- Upper surface of a drone's removable left outer wing panel; it gives the panel its aerofoil.
- Datum: x out from the aircraft's centre. The panel runs from x 577.5 to a tip cap at x 1530.
- Chord tapers from 292 to 214, the leading edge swept back 125 over that length. The upper surface rises to 10% of chord at 35% chord.
- It meets the lower skin on the chord plane at the leading and trailing edges.
- Eight plywood ribs and a rigid foam core, bonded to it, support it. The foam starts at the second rib, x 610, and inboard of the aileron it ends 25 ahead of the trailing edge. Carbon tubes carry the bending, and are fixed to the panel only at its root.
- An aileron hinges on the upper surface from x 878 to the tip, with chord 64 falling to 46.
- Lift on the panel: 195 N at 3 g.
- -15 to 40 °C, full sun, knocks in transport.
- 150 a year, as light as handling allows.

The tubes take the bending and the foam keeps the surface from wrinkling. The tubes are round and slide in the panel beyond its root, so the two skins carry its twist. Even with the lift 50 mm off the tubes, that is 195 N x 0.05 m = 10 N m. In 0.9 mm walls round 7000 mm² at the root it gives 10 000 / (2 x 7000 x 0.9) = 0.8 MPa, which is little for ABS. Otherwise the skin only has to hold its shape and survive handling, so it can be vacuum-formed ABS.

The wall is 0.9 mm. The skin then weighs about 200 g, and every further 0.1 mm would add 22 g. Heat and cold move ABS by up to 3.4 mm over this length against carbon. That is harmless here, because the tubes hold the panel only at its root.

The surface runs straight from root to tip, so the mould has a simple taper and the sheet stretches evenly. The skin ends 0.08 mm short of the chord plane, half a glue line, where it meets the lower skin. It stops 0.1 mm short of the root rib's face and of the tip cap.

Behind the hinge line the skin is routed away from x 878 to the tip. The cut lies 0.5 mm ahead of the line, half of the gap the aileron needs. Its inner corner at x 878 has a radius of 1.5 mm, that of a 3 mm cutter. A router cannot cut a sharp corner, and ABS would crack from one at a knock. The aileron's corner still clears the radius by 1 mm.

CAD program (CadQuery, mm):

```python
"""Left wing top skin."""

import math
import cadquery as cq

SKIN = 0.9
BOND, RIM_GAP = 0.1, 0.08  # glue line, and half of that between two formed halves
DRAFT = 0.05  # lean of formed walls
SEAM_X = 577
PANEL_GAP = 0.5
TIP_X = 1530
WING_PLAN = [(SEAM_X, 65, 357), (TIP_X, 190, 404)]  # x, leading edge, trailing edge
WING_TOP = ([(0, 0), (0.005, 0.014), (0.02, 0.03), (0.06, 0.055), (0.13, 0.08), (0.22, 0.096), (0.35, 0.102), (0.5, 0.093), (0.6, 0.08)], 0.68, 0.205)  # the nose; then straight from there on, at that slope
EDGE_T = 0.9  # half the trailing edge
AILERON = (878, TIP_X, 64, 46)  # from and to, chord at both
HINGE_GAP = 1
CUTTER_R = 1.5  # of the router's cutter, which rounds the inner corner of the aileron's cut
OUTER_XS = (SEAM_X + PANEL_GAP, TIP_X)


def steps(a, b, count):
    return [a + (b - a) * k / count for k in range(count + 1)]


def spline(points):
    return cq.Edge.makeSpline(points, parameters=list(range(len(points))))


def row_at(rows, y):
    """The value at y, on a curve that passes through the given rows and never overshoots them."""
    k = min(max(sum(r[0] <= y for r in rows) - 1, 0), len(rows) - 2)

    def slope(j):
        p, q = ((rows[n + 1][1] - rows[n][1]) / (rows[n + 1][0] - rows[n][0]) for n in (max(j - 1, 0), min(j, len(rows) - 2)))
        return 2 * p * q / (p + q) if p * q > 0 else 0

    a, b = rows[k], rows[k + 1]
    h = b[0] - a[0]
    t = (y - a[0]) / h
    return (1 + 2 * t) * (1 - t) ** 2 * a[1] + t * (1 - t) ** 2 * h * slope(k) + t * t * (3 - 2 * t) * b[1] + t * t * (t - 1) * h * slope(k + 1)


def pick(points, index):
    k = min(int(index), len(points) - 2)
    return points[k] + (points[k + 1] - points[k]) * (index - k)


def crossing(values, level):
    """Where rising values last pass that level, as an index with its fraction."""
    k = max(i for i in range(len(values) - 1) if values[i] <= level < values[i + 1])
    return k + (level - values[k]) / (values[k + 1] - values[k])


def edges(x):
    a, b = WING_PLAN
    return [p + (q - p) * (x - a[0]) / (b[0] - a[0]) for p, q in zip(a[1:], b[1:])]


def hinge_y(x):
    x0, x1, chord0, chord1 = AILERON
    return edges(x)[1] - chord0 - (chord1 - chord0) * (x - x0) / (x1 - x0)


def line(x, depth):
    """The section as y + i height, that deep under the surface, run on past both edges."""
    (front, rear), (nose, straight, slope) = edges(x), WING_TOP
    rows = [(math.sqrt(a), b) for a, b in nose + [(f, slope * (1 - f)) for f in (straight, straight + 0.1)]]
    points = []
    for u in steps(0, 1, 144):
        f = u * u
        high = (rear - front) * (row_at(rows, u) if f < straight else slope * (1 - f)) + EDGE_T * min(u / 0.4, 1)
        points.append(complex(front + f * (rear - front), high))
    points = [points[0] - complex(4 * DRAFT, 4), *points, *(points[-1] + complex(run, -slope * run) for run in steps(4, 80, 19))]
    ends = [points[0], *points, points[-1]]
    return [p - 1j * depth * (b - a) / abs(b - a) for p, a, b in zip(points, ends, ends[2:])]


def run(x, depth=0, level=0, end=None):
    """Points from the nose, at that level, back to y = end or to where the section sinks to the level again."""
    points = line(x, depth)
    first = crossing([p.imag for p in points[:60]], level)
    last = crossing([p.real for p in points], end) if end else crossing([-p.imag for p in points], -level)
    return [cq.Vector(x, p.real, p.imag) for p in (pick(points, k) for k in steps(first, last, 24))]


def section(x):
    """It ends just short of the chord plane, for the glue."""
    rear = edges(x)[1]
    outer = run(x, 0, RIM_GAP, rear)
    inner = run(x, SKIN, RIM_GAP)[::-1]
    corner = cq.Vector(x, rear, RIM_GAP)
    return cq.Wire.assembleEdges([
        spline(outer),
        cq.Edge.makeLine(outer[-1], corner),
        cq.Edge.makeLine(corner, inner[0]),
        spline(inner),
        cq.Edge.makeLine(inner[-1], outer[0]),
    ])


x0, x1 = OUTER_XS
skin = cq.Solid.makeLoft([section(x) for x in steps(x0 + BOND, x1 - BOND, 13)])

# the aileron's cut, open at the tip and the trailing edge
cut_x0, cut_x1 = AILERON[0], AILERON[1] + 8
front0, front1 = (hinge_y(x) - HINGE_GAP / 2 for x in (cut_x0, cut_x1))
aileron_cut = (
    cq.Workplane("XY", origin=(0, 0, -10))
    .polyline([(cut_x0, front0), (cut_x1, front1), (cut_x1, front1 + 110), (cut_x0, front0 + 110)])
    .close()
    .extrude(100)
    .edges("|Z")
    .fillet(CUTTER_R)
)

result = cq.Workplane(obj=skin).cut(aileron_cut)
```
